A survey boat lowers its sounder on a square pole. This part is the fixed guide in which the pole slides and is clamped.

- Datum: the guide's top end, under a 25 mm square crossbar. Two 25 mm square deck tubes meet its sides, centred 122.5 mm below.
- The pole's slider is 30.2 mm square and 85 mm long. Down the middle of each side runs a groove 8 mm wide and 0.6 mm deep, which clears the weld seam inside the guide's tube. Its top travels from 0 to 300 mm below the datum and must stay guided throughout.
- An M8 clamp stud points aft from the pole and travels from 50 to 350 mm below the datum. An outside shoe, 30 mm wide, has a tongue 9.4 mm wide that reaches 15 mm above the stud and enters the same opening.
- The shoe's top edge shows the depth, to 10 mm.
- Clamping force 1,250 N. If the clamp is loose, the stud must stop the pole at its lowest point, with 110 N on it.
- The waterline lies 400 mm below the datum. Salt spray.
- Ten a year.

The slider's top drops 300 mm and the slider is 85 mm long, so the guide has to be 385 mm long. That also ends it above the waterline. I saw it from 35 x 35 x 2 stainless 316 tube, whose 31 mm bore leaves the slider 0.4 mm a side.

A 10 mm slot is milled in the aft wall for stud and tongue. Its lower end lies where the 8 mm stud arrives after full travel, so it is the pole's stop. The upper end runs higher than the stud needs, because the tongue reaches 15 mm above it. About 30 mm of closed tube remains at each end and holds the slotted section together.

In the same set-up, thirty ticks are engraved beside the slot at 10 mm pitch, 0.2 mm deep, every fifth one longer. An engraved scale cannot peel off in salt water as a label would.

The part in CadQuery (millimetres):

```python
"""Pole sleeve. It lies along x about its middle: +x is up, +z aft, and the datum, its top end, is at x = 192.5.
The heights below count from the craft's keel, where the datum is at 515. KNOB_Z is the clamp stud's height with the pole 10 below its highest place, where the scale begins."""

import cadquery as cq

TUBE = 25
TUBE_WALL = 1.5
TUBE_R = 2
STAND_TOP = 540
SLEEVE, SLEEVE_WALL, SLEEVE_FOOT = 35, 2, 130
POLE_UP, POLE_DOWN = 10, 290  # travel
KNOB_Z = 455
SLOT_W = 10
SHOE_ABOVE = 15
SLOT_FROM, SLOT_TO = KNOB_Z - POLE_DOWN + (SLOT_W - 8) / 2, KNOB_Z + SHOE_ABOVE + POLE_UP  # centres of its ends
TICK_PITCH, TICK_W, TICK_DEPTH, TICK_Y, TICK_L = 10, 1, 0.2, 13.5, (6, 3)  # every fifth tick is a long one

SLEEVE_MID = (SLEEVE_FOOT + STAND_TOP - TUBE) / 2
SLEEVE_L = STAND_TOP - TUBE - SLEEVE_FOOT


def make_tube(size, length, wall):
    bore = size - 2 * wall
    outside = cq.Workplane("XY").box(length, size, size).edges("|X").fillet(TUBE_R + wall - TUBE_WALL)
    inside = cq.Workplane("XY").box(length, bore, bore).edges("|X").fillet(TUBE_R - TUBE_WALL)
    return outside.cut(inside)


def depth_ticks():
    """Each tick's place along the sleeve, and the length between its ends' centres."""
    zero = KNOB_Z + SHOE_ABOVE - SLEEVE_MID
    return [(zero - k * TICK_PITCH, TICK_L[k % 5 > 0]) for k in range(POLE_DOWN // TICK_PITCH + 1)]


part = make_tube(SLEEVE, SLEEVE_L, SLEEVE_WALL)

# for the clamp's stud and the shoe's tongue
slot = (
    cq.Workplane("XY", origin=(0, 0, SLEEVE / 2))
    .center((SLOT_FROM + SLOT_TO) / 2 - SLEEVE_MID, 0)
    .slot2D(SLOT_TO - SLOT_FROM + SLOT_W, SLOT_W)
    .extrude(-SLEEVE_WALL)
)
part = part.cut(slot)

# the depth of the sounder
for tick_l in TICK_L:
    ticks = (
        cq.Workplane("XY", origin=(0, 0, SLEEVE / 2))
        .pushPoints([(x, TICK_Y - length / 2) for x, length in depth_ticks() if length == tick_l])
        .slot2D(tick_l + TICK_W, TICK_W, 90)
        .extrude(-TICK_DEPTH)
    )
    part = part.cut(ticks)

result = part
```
